The robot's battery must sit still on rubble and slopes, yet lift straight up for a change. Design what it stands in; 200 a year.

All sizes are from the battery's centre. The pack is 264 mm wide, 200 mm long and 136 mm high, and weighs 14 kg. Under it run two rails, 25 mm wide, at 90 mm to either side, with M6 threads at 109 mm ahead and behind. Two bars lie over the pack above the rails; their long M6 screws pass down beside the pack's ends into those threads and press it down.

The hull leaves 161 mm to each side and 125 mm to front and rear. A hard knock on the robot pushes the pack sideways or lengthways with about 190 N. The hull is closed, but damp may condense in it.

The bars hold the pack down, so the tray only has to stop it from sliding. Four upright lips do that. They rise 16 mm above the tray's floor and stand 1 mm off the pack on each side, so it drops in and lifts out without jamming.

One 2 mm sheet of stainless 304, laser-cut and bent, makes floor and lips together. It needs no coating against damp. The lips along the sides are 178 mm long. Those at front and rear are only 120 mm, because they must end before the rails.

Over the rails the floor runs out into four ears, 25 mm wide like the rails, which reach 119 mm from the centre. Each has a 7 mm hole for the bars' M6 screws. The same four screws thus hold bars, pack and tray, and the tray needs none of its own.

CAD program (build123d, mm):

```python
"""Battery tray."""

from functools import cache
from math import cos, radians, sin
from build123d import *

def polar(length, angle):
    return Vector(length * cos(radians(angle)), length * sin(radians(angle)))


COVER = 2
COVER_R = 2
RAIL_X = 90
RAIL_W = 25
BATTERY = (264, 200, 136)
ROD_STEP = 109


def holes(d, places):
    """Through holes along z."""
    with Locations(*places):
        Cylinder(d / 2, 1000, mode=Mode.SUBTRACT)


def fold(plane, a, b, t, r, angle, length):
    """Bends a flange from the edge a-b of a sheet whose underside is plane; the flange lies to the left of a-b, and a positive angle bends it up.
    Gives the flange's own underside: x along the bend from its middle, y outward."""
    a, b = plane.from_local_coords(a), plane.from_local_coords(b)
    along = (b - a).normalized()
    out = plane.z_dir.cross(along)
    way, centre = (1, Vector(0, t + r)) if angle > 0 else (-1, Vector(0, -r))
    begin, end, run = -90 * way, -90 * way + angle, polar(length, angle)
    with BuildSketch() as section:
        with BuildLine():
            CenterArc(centre, r, begin, angle)
            CenterArc(centre, r + t, begin, angle)
            Line((0, 0), (0, t))
            Polyline(centre + polar(r, end), centre + polar(r, end) + run, centre + polar(r + t, end) + run, centre + polar(r + t, end))
        make_face()
    across = Plane(a, x_dir=out, z_dir=along)
    extrude(across * section.sketch, (b - a).length, dir=along)
    root = across.from_local_coords(centre + polar(r + t * (angle > 0), end)) + (b - a) / 2
    return Plane(root, x_dir=along, z_dir=plane.z_dir * cos(radians(angle)) - out * sin(radians(angle)))


def both(x, ys):
    return [(side * x, y) for side in (-1, 1) for y in ys]


ROD_HOLES = both(RAIL_X, (-ROD_STEP, ROD_STEP))


@cache
def make_battery_tray():
    """Four lips keep the battery from sliding; the bars' screws pass through its ears."""
    x, y = BATTERY[0] / 2 + 1 - COVER_R, BATTERY[1] / 2 + 1 - COVER_R
    with BuildPart() as part:
        with BuildSketch():
            Rectangle(2 * x, 2 * y)
            with Locations(*both(RAIL_X, [0])):
                RectangleRounded(RAIL_W, 2 * ROD_STEP + 20, 5)
        extrude(amount=COVER)
        for side in (-1, 1):
            fold(Plane.XY, (side * x, side * (y - 10)), (side * x, -side * (y - 10)), COVER, COVER_R, 90, 14)
            fold(Plane.XY, (-side * 60, side * y), (side * 60, side * y), COVER, COVER_R, 90, 14)
        holes(7, ROD_HOLES)
    return part.part


result = make_battery_tray()
```
